The wing of a small cargo aircraft has a thin glued skin, which needs a rib where the chord is 264.7 mm. One per wing, six a year.

Distances run aft from the leading edge, in mm:
- Section: 12.5% thick, 3% camber at 40% of the chord, trailing edge 1.75 thick.
- The skins take 0.95 of depth, and 1.9 ahead of 18.5, where a nose strip lies under them.
- Main spar at 66: a web 2 thick, slotted from the camber line up to receive the rib, and a cap 10 x 2 under each skin.
- Rear web at 187, 2 thick, slotted in the same way.
- A stringer, 2 wide and 8 deep, under the upper skin at 127.
- Two bundles of leads, up to 8 thick, pass at 94 and 111.
- The rib hands 17.5 N of lift to the spar in a 2 g turn.

The rib holds the skin's shape and passes on a small load, so weight and fit matter more than strength. I use 3 mm plywood: its edge is wide enough to glue a skin to, and the laser cuts every slot with the outline.

The webs are slotted from above, so the rib is slotted from below, up to the camber line. It drops onto the spar web, takes the rear web from below, and so locks square. These slots are 2.4 wide for a 2 mm web. The cap notches have 0.4 of play at each side and are 0.5 deeper than the caps, so the skin settles on the rib and not on a proud cap. At the nose the outline steps down under the strip.

Three long holes save weight. The middle one, 40 x 19, reaches from 83 to 123 and so lets both bundles through. About 6 mm of wood remains above and below it, ample for 17.5 N. The stringer's slot is open at the top, so the stringer is laid in from above, before the upper skin.

CAD program (build123d, mm):

```python
"""Rib A, flat: X runs aft and Y up. The origin is the leading edge at the wing's root, so the rib's own leading edge lies at X = 32.0."""

import math
from functools import cache
from typing import NamedTuple
from build123d import *

class Aerofoil(NamedTuple):
    """A tapered panel with a NACA four-digit section: span along x, chord along y, the root's leading edge at the origin."""

    span: float
    root: float
    tip: float
    sweep: float
    thickness: float
    camber: float
    hinge: float
    edge: float

    def chord(self, x):
        return self.root + (self.tip - self.root) * x / self.span

    def point(self, x, share, side=0, inset=0.0):
        """At that share of the chord: on the upper face (side 1), the lower (-1) or the camber line (0)."""
        half = 5 * self.thickness * (0.2969 * share**0.5 - 0.126 * share - 0.3516 * share**2 + 0.2843 * share**3 - 0.1036 * share**4)
        arch = self.camber * (1 - ((share - 0.4) / (0.4 if share < 0.4 else 0.6)) ** 2)
        here = Vector(x, self.sweep * x / self.span + share * self.chord(x), (arch + side * half) * self.chord(x) + side * share * self.edge / 2)
        if not inset:
            return here
        along = (self.point(x, share + 1e-6, side) - here).normalized() if share else Vector(0, 0, side)
        return here + Vector(0, along.Z, -along.Y) * side * inset

    def share(self, x, y):
        return (y - self.point(x, 0).Y) / self.chord(x)

    def face_points(self, x, side, inset=0.0, end=1.0, start=0.0, count=20):
        return [self.point(x, (start**0.5 + (end**0.5 - start**0.5) * k / count) ** 2, side, inset) for k in range(count + 1)]

    def last_share(self, inset):
        """Where the room inside ends, ahead of the trailing edge."""
        return next(s / 100 for s in range(100, 0, -1) if self.point(self.span, s / 100, 1).Z - self.point(self.span, s / 100).Z > inset + 0.4)

    def section(self, x, inset=0.0):
        upper, lower = (self.face_points(x, side, inset, self.last_share(inset)) for side in (1, -1))
        return Wire([curve(upper[::-1] + lower[1:]), Edge.make_line(lower[-1], upper[-1])])

    @cache
    def solid(self, start, end, inset=0.0):
        return Solid.make_loft([self.section(start, inset), self.section(end, inset)], ruled=True)

    def nose(self, x):
        """The radius of the control surface's round nose."""
        return self.point(x, self.hinge, 1).Z - self.point(x, self.hinge).Z

    def ahead(self, x, noses, more=0.0):
        """The place that lies so many nose radii, and more, ahead of the hinge."""
        return x, self.point(x, self.hinge).Y - noses * self.nose(x) - more

    def flap(self, start, end, inset=0.0):
        """The body of the control surface."""
        sections = []
        for x in (start, end):
            shares = [self.hinge + (self.last_share(inset) - self.hinge) * k / 5 for k in range(6)]
            upper, lower = ([self.point(x, s, side, inset) for s in shares] for side in (1, -1))
            front = self.point(x, self.hinge) - Vector(0, self.nose(x) - inset, 0)
            sections.append(Wire([curve(upper), Edge.make_line(upper[-1], lower[-1]), curve(lower[::-1]), Edge.make_three_point_arc(lower[0], front, upper[0])]))
        return Solid.make_loft(sections, ruled=True)


class Control(NamedTuple):
    """A control surface: its panel, where that lies, its ends, its horn and hinges along the span, its travel, and the hinges that slide endwise."""

    panel: Aerofoil
    place: Location
    start: float
    end: float
    horn: float
    hinges: tuple
    travel: float
    side: int = -1
    sliding: tuple = ()

    def hinge_at(self, x):
        """On the hinge line, which is X; Y points aft and the horn toward -Z."""
        at, on = (self.panel.point(v, self.panel.hinge) for v in (x, x + 1))
        along = (on - at).normalized() * -self.side
        return Location(Plane(at, x_dir=along, z_dir=along.cross(Vector(0, 1, 0))))

    def link_at(self):
        """At the horn, tipped so that the servo lies flush with the skin."""
        skin = self.panel.point(self.horn, self.panel.hinge - (LINK - SERVO_L / 4) / self.panel.chord(self.horn), self.side)
        depth = abs(skin.Z - self.panel.point(self.horn, self.panel.hinge).Z) - SERVO_T / 2
        return self.hinge_at(self.horn) * Rot(math.degrees(math.asin(depth / (LINK - SERVO_L / 4))), 0, 0)


def curve(points):
    return Edge.make_spline([Vector(p) for p in points], parameters=list(range(len(points))))


BOND = 0.15  # glue line
PLAY = 0.2  # round plugs and tabs
PLY = 3  # frames, floors and ribs
WING_SKIN = 0.8
WING = Aerofoil(span=1595, root=280, tip=227, sweep=111, thickness=0.125, camber=0.03, hinge=0.75, edge=2 * WING_SKIN + BOND)
WING_ROOT, DROOP, INCIDENCE = (150, -90, 409), 1, 2
WING_AT = Location(WING_ROOT) * Rot(0, DROOP, 0) * Rot(-INCIDENCE, 0, 0)
CORE = WING_SKIN + BOND
NOSE_SKIN = 0.8  # both skins lap on its joggled flanges; the joggles are filled before painting
NOSE_STEP = 0.07
WING_STRINGER, WING_STRINGER_H = 0.48, 8  # it halves the upper skin's panels outboard of the boom
SPAR, CAP_W, CAP_T, WEB_T = 0.25, 10, 2, 2  # share of the chord, caps and webs
RIB_X = (460, 668, 877, 1110, 1345, 1578)
SPAR_END = RIB_X[-1] - PLY / 2 - 0.5
AILERON_GAP = 2.5
AILERON = Control(WING, WING_AT, 880, WING.span - AILERON_GAP, 1215, (1185,), 20, sliding=(920, 1550))
LINK = 70
SERVO_L = 30
SERVO_T = 10


def web_line(x):
    """The middle of the rear web."""
    return WING.ahead(x, 1, 1.2 + WEB_T / 2)


def stepped_nose(x, nose_inset, nose_end, inset, start, end):
    """The edges of a section that steps from one inset at its nose to another behind it, from the upper face's end to the lower's."""
    upper_nose, lower_nose = (WING.face_points(x, side, nose_inset, nose_end, count=6) for side in (1, -1))
    upper, lower = (WING.face_points(x, side, inset, end, start) for side in (1, -1))
    return [curve(upper[::-1]), Edge.make_line(upper[0], upper_nose[-1]), curve(upper_nose[::-1] + lower_nose[1:]), Edge.make_line(lower_nose[-1], lower[0]), curve(lower)]


def core_section(x, wall=0.0):
    """What the skins and the leading edge's flanges are glued to."""
    edges = stepped_nose(x, CORE + NOSE_SKIN + BOND + wall, NOSE_STEP + wall / WING.tip, CORE + wall, NOSE_STEP + wall / WING.tip, WING.last_share(CORE + wall))
    return Wire([*edges, Edge.make_line(edges[-1] @ 1, edges[0] @ 0)])


def cap_point(x, side):
    return WING.point(x, SPAR, side, CORE + CAP_T / 2)


def stringer_line(x):
    return x, WING.point(x, WING_STRINGER).Y


def stringer_top(x):
    return WING.point(x, WING_STRINGER + 0.004, 1, CORE).Z


def spar_notches(x):
    """The room for caps and web in a rib at x, seen along the span."""
    with BuildSketch() as notches:
        for side, align in ((1, Align.MIN), (-1, Align.MAX)):
            with Locations((cap_point(x, side).Y, cap_point(x, side).Z - side * (CAP_T / 2 + 0.5))):
                Rectangle(CAP_W + 0.8, 10, align=(Align.CENTER, align))
        with Locations((WING.point(x, SPAR).Y, WING.point(x, SPAR).Z + BOND)):
            Rectangle(WEB_T + 2 * PLAY, 30, align=(Align.CENTER, Align.MAX))
    return notches.sketch


def rib_hole(x, share):
    return WING.point(x, share).Y, WING.point(x, share).Z


def point(place, at=(0, 0, 0), side=1):
    x, y, z = (place * Pos(at)).position
    return [round(side * x, 3), round(y, 3), round(z, 3)]


def on(place, *corners):
    return [point(place, corner) for corner in corners]


number = 0

x = RIB_X[number]
chord, rear = WING.chord(x), web_line(x)[1]
with BuildPart() as plate:
    with BuildSketch():
        add(Plane.YZ.offset(x + PLY / 2).to_local_coords(Face(core_section(x + PLY / 2))))
        if x < SPAR_END:
            add(spar_notches(x), mode=Mode.SUBTRACT)
        with Locations((stringer_line(x)[1], stringer_top(x) - WING_STRINGER_H - BOND)):
            Rectangle(WEB_T + 2 * BOND, 20, align=(Align.CENTER, Align.MIN), mode=Mode.SUBTRACT)
        if x < AILERON.start:
            with Locations((rear, WING.point(x, WING.share(x, rear)).Z + BOND)):
                Rectangle(WEB_T + 2 * PLAY, 30, align=(Align.CENTER, Align.MAX), mode=Mode.SUBTRACT)
        else:
            with Locations((rear + (WEB_T / 2 if x > SPAR_END else -WEB_T / 2 - PLAY), 0)):
                Rectangle(100, 60, align=(Align.MIN, Align.CENTER), mode=Mode.SUBTRACT)
        for share, length, height in ((0.13, 0.11, 0.055), (0.39, 0.15, 0.07), (0.57, 0.14, 0.052)):  # lightening, and the leads' way
            with Locations(rib_hole(x, share)):
                SlotOverall(round(length * chord), round(height * chord), mode=Mode.SUBTRACT)
    extrude(amount=PLY / 2, both=True)

result = plate.part
```
